Design the short upright shaft that takes an operator's torque through the roof of a switch box. Heights are from the underside of the hub plate on top.

- Hub plate: 3 mm thick with a 10 mm bore; the two become one piece for good.
- Lever: clamped on the hub by an M6 bolt on the shaft's axis, from above. A 6 mm pin in the hub, 11.5 mm off the axis, takes its torque.
- Bearing: a brass bush, bore 16 mm, from 0.2 to 23.4 mm below.
- Crank: 4 mm thick, from 23.6 to 27.6 mm below. Its bore is 16.1 mm round with two flats 10.6 mm apart. It is fitted from below and must come off for service.

The torque reaches 19.5 Nm either way. Turning is slow, through 66 degrees.

The shaft is 34 mm long, turned from S355, which welds well to the hub. A 9.94 mm spigot fills the hub's bore to its full 3 mm, and the shoulder under it sets the hub square. The weld runs round the spigot's top and is dressed flush, so that the lever lies flat on the hub; the spigot is then tapped M6, 10 mm deep, for the lever's bolt. Round that thread the spigot is the shaft's weakest place, with about 117 MPa of shear at 19.5 Nm.

The body is 15.92 mm for an easy fit in the bush. From 23.6 mm down, two milled flats 10.5 mm apart drive the crank, and the ledge where they start stops it from rising. Even the 12 x 10.5 rectangle inside that section would see only about 70 MPa from 19.5 Nm.

Under the crank is a groove 8 mm in diameter and 1.1 wide for a retaining clip, so the crank comes off without tools that need room. It carries no torque there. Zinc plating follows.

The part in build123d (millimetres):

```python
"""Hub shaft."""

from build123d import *

SKIN = 1.5
TOP = 285
ROOF = TOP + SKIN
THIN = 2
TOGGLE_Z = 248
LEVER_GAP = 19
GAP = 0.2
CRANK_T = 4
LINK_Z = TOGGLE_Z + LEVER_GAP / 2 + THIN + GAP
CRANK_Z = LINK_Z + THIN + GAP
HUB_T = 3
HUB_LIFT = 3
HUB_Z = ROOF + HUB_LIFT
SHAFT_D = 16
SHAFT_FLATS = 10.5
SPIGOT_D = 10
HIGH = (Align.CENTER, Align.CENTER, Align.MAX)


def turned(profile):
    """A round piece from its corners (radius, z)."""
    with BuildPart() as piece:
        with BuildSketch(Plane.XZ):
            Polygon(*profile)
        revolve(axis=Axis.Z)
    return piece.part


def shaft_profile():
    r, groove = SHAFT_D / 2 - 0.04, CRANK_Z - 0.1 - HUB_Z
    return [(0, HUB_T), (SPIGOT_D / 2 - 0.03, HUB_T), (SPIGOT_D / 2 - 0.03, 0), (r, 0), (r, groove), (4, groove), (4, groove - 1.1), (5, groove - 1.1),
            (5, groove - 2.8), (4.5, groove - 3.3), (0, groove - 3.3)]


with BuildPart() as shaft:
    add(turned(shaft_profile()))
    with Locations((0, 0, CRANK_Z + CRANK_T - HUB_Z)), GridLocations(0, SHAFT_FLATS + 4, 1, 2):
        Box(SHAFT_D, 4, 10, align=HIGH, mode=Mode.SUBTRACT)
    with Locations((0, 0, HUB_T)):
        Hole(3, 10)
        Hole(2.5, 15)

result = shaft.part
```
